A toy's suspension strut has a rod that slides in a tube, with a coil spring round both. This is the tube.

All positions are measured down from the upper pivot.
- Rod: 3 mm steel with a 6 mm head, 1.8 mm high. It goes in from above. Fully out, the head's underside must stop at 48 mm.
- Rod travel: 7.5 mm. Fully in, the lower spring seat must meet the tube at 50 mm.
- The end cap's roof is at 9 mm and its rim at 17.5 mm; below it sits a spring collar with a 10.1 mm bore. Both are put on for good.
- Spring: 14.4 mm inside.
- Loads: 4 N on the head when the vehicle is lifted, 25 N of push at the inner stop.
- No oil, indoor use. 120,000 a year, four to a vehicle.

Both stops can be one floor: 2 mm thick, from 48 to 50 mm, with a 3.15 mm hole that also guides the rod. The head lands on its upper side and the spring seat on its lower side, so no other stop is needed.

The tube runs from 9 to 50 mm. Its bore narrows from 7.3 to about 6.5 mm, always clear of the 6 mm head. The outside is 10 mm at 17.5 mm and tapers 0.6° toward both ends. The mould parts at that line, where cap and collar meet, so each slides on from its own end over a clean, narrowing surface.

The wall is 1.3 to 1.4 mm, and 25 N of push gives less than 1 MPa. More than 2 mm stays free to the spring.

ABS moulds easily, glues well, and is smooth enough for a dry rod that moves 7.5 mm.

The model, in CadQuery:

```python
"""Strut body."""

import math
import cadquery as cq

LEAST_DRAFT = 0.6
STRUT_D = 10
STRUT_BORE = 7
STRUT_TOP = 9
STRUT_END = 50
STRUT_FLOOR = 2
ROD_D = 3
STRUT_CAP = 17.5

slope = math.tan(math.radians(LEAST_DRAFT))
floor_z = STRUT_FLOOR - STRUT_END
outer_r = STRUT_D / 2
bore_r = (STRUT_BORE + 0.3) / 2
rod_r = (ROD_D + 0.15) / 2

result = (
    cq.Workplane("XZ")
    .polyline(
        [
            (rod_r, -STRUT_END),
            (outer_r - (STRUT_END - STRUT_CAP) * slope, -STRUT_END),
            (outer_r, -STRUT_CAP),
            (outer_r - (STRUT_CAP - STRUT_TOP) * slope, -STRUT_TOP),
            (bore_r, -STRUT_TOP),
            (bore_r - (-STRUT_TOP - floor_z) * slope, floor_z),
            (rod_r, floor_z),
        ]
    )
    .close()
    .revolve(360, (0, 0, 0), (0, 1, 0))
)
```
